This pinion takes a servo motor's torque, 88 N m at peak, to the gear that turns a robot about its base. Distances are from the motor's flange face. The shaft is 35 mm across with a 10 × 8 key, has a shoulder at 10 mm and ends at 79 mm with an M12 thread for a 42 mm washer, 8 mm thick. The mating gear has 78 teeth of module 3, lies 150 mm off the shaft's axis and fills 100 to 125 mm. A 55 × 80 × 13 ball bearing stands at 70 to 83 mm, and the pinion must pass through its 80 mm housing bore when the motor is fitted. It runs in grease. The shop can't grind teeth, and the pair must not bind after hardening. Yearly need: 200.

The 150 mm centre distance leaves 22 teeth for the pinion. Their 72 mm tip circle passes the 80 mm bore, so motor, pinion and bearing go in together.

At peak the teeth push with 88 / (0.033 × cos 20°) = 2.8 kN, well beyond the end of the motor's shaft. I therefore make one long sleeve piece: a 35 mm keyed bore from 10 to 80 mm, a ground bearing seat of 55 mm, a 60 mm shoulder behind it, and teeth from 98 to 127 mm. They overlap the gear by 2 mm at each end. The bearing takes the side load 36 mm from the middle of the teeth.

A 58 mm shoulder would be too low to stop the bearing: its chamfer would end its face at 57 mm, and the inner ring's face only begins there, behind a 1 mm corner. At 60 mm the face reaches 59 mm, so the ring bears on a band 1 mm wide. The shoulder runs from 83 to 87 mm, and a 58 mm neck behind it leaves the hob 11 mm to run out. It stands 0.75 mm above the roots of the teeth, and an 80 mm hob needs 8 mm to stay clear of it.

The bore widens to 43 mm beyond the shaft, which lets the washer clamp the pinion against the shaft's shoulder and still leaves 7.7 mm under the teeth.

It is turned, hobbed and broached from 16MnCr5, then case-hardened for the flanks. The teeth are cut 0.13 mm thin to allow for growth and runout in the quench.

The model, in CadQuery:

```python
"""J1 pinion."""

import math
import cadquery as cq

KEY_10 = (10, 8, 5, 3.3)  # DIN 6885: width, height, depth in shaft and hub
SNUG = 0.01  # a bearing's seat, k5, is this much over the bearing's bore
LEAST_BACKLASH, QUENCH_RUNOUT, QUENCH_GROWTH = 0.04, 0.02, 0.001  # of a mesh, in modules; of a gear and its seat, in modules; a share of the radius


def polar(radius, angle):
    return radius * math.cos(math.radians(angle)), radius * math.sin(math.radians(angle))


PINION_BEARING = 70
J1_PINION_TEETH = (3, 22, 98, 127)  # module, count, start, end
J1_PINION = (10, [(52, PINION_BEARING), (55 + SNUG, PINION_BEARING + 13), (60, PINION_BEARING + 17), (58, 98), (72, 127)], [(35, 80), (43, 127)])  # start, outside, inside; steps are (diameter, up to z); z from the motor's face; the 60 stops the bearing, and the hob runs out over the 58


def stepped(start, steps, edge, sign):
    """(radius, z) along the outside (sign 1) or the bore (sign -1) of a turned piece, with its open corners chamfered."""
    points, ends = [], [start] + [z for _, z in steps]
    for k, (d, z) in enumerate(steps):
        for neighbour, at, way in ((k - 1, ends[k], 1), (k + 1, z, -1)):
            rise = sign * (d - steps[neighbour][0]) / 2 if 0 <= neighbour < len(steps) else 2 * edge
            size = 0 if rise <= 0.2 else min(edge, rise / 2, (z - ends[k]) / 3)
            points += [(d / 2 - sign * size, at), (d / 2, at + way * size)][::way] if size else [(d / 2, at)]
    return points


def turn(start, outside, inside, edge=0.5):
    """Revolves a turned piece about z."""
    points = stepped(start, outside, edge, 1) + stepped(start, inside, edge, -1)[::-1]
    return cq.Workplane("XZ").polyline(points).close().revolve(360, (0, 0, 0), (0, 1, 0))


def flank(module, count, backlash):
    """(radius, half the tooth's angle) from root to tip of a 20 degree involute tooth."""
    pitch, pressure = module * count / 2, math.radians(20)
    base, root, tip = pitch * math.cos(pressure), pitch - 1.25 * module, pitch + module
    involute = lambda r: math.tan(a := math.acos(min(base / r, 1))) - a
    half = lambda r: math.degrees((math.pi * module / 2 - backlash) / (2 * pitch) + involute(pitch) - involute(r))
    return [(r, half(r)) for r in (root, base, (base + tip) / 2, tip)]


def root_diameter(module, count):
    return module * (count - 2.5)


def thinning(module, count):
    """What a spur gear's teeth are hobbed thin: 0.13 on this pinion and 0.19 on its mate of 78 teeth, of which the quench leaves 0.12 in the mesh at the least."""
    swell = module * (QUENCH_GROWTH * count / 2 + QUENCH_RUNOUT)
    return round(LEAST_BACKLASH * module / 2 + 2 * math.tan(math.radians(20)) * swell, 2)


def toothed_ring(module, count, start, end):
    """The rim of a spur gear; a tooth lies on +x."""
    side, step = flank(module, count, thinning(module, count)), 360 / count
    rim = cq.Workplane("XY", origin=(0, 0, start))
    for k in range(count):
        rising, falling = ([polar(r, k * step + way * a) for r, a in side] for way in (-1, 1))
        rim = rim.lineTo(*rising[0]) if k else rim.moveTo(*rising[0])
        rim = (
            rim.lineTo(*rising[1])
            .threePointArc(rising[2], rising[3])
            .lineTo(*falling[3])
            .threePointArc(falling[2], falling[1])
            .lineTo(*falling[0])
        )
    return rim.close().moveTo(0, 0).circle(root_diameter(module, count) / 2 - 3).extrude(end - start)


def broach(bore, key, low, high):
    width, _, _, hub = key
    return cq.Workplane("XY").box(bore / 2 + hub, width, high - low, centered=(False, True, False)).translate((0, 0, low))


start, outside, inside = J1_PINION
module, count, _, teeth_end = J1_PINION_TEETH
bore, bore_end = inside[0]

result = (
    turn(start, outside[:-1] + [(root_diameter(module, count) - 1, teeth_end)], inside)
    .cut(broach(bore, KEY_10, start, bore_end))
    .union(toothed_ring(*J1_PINION_TEETH))
)
```
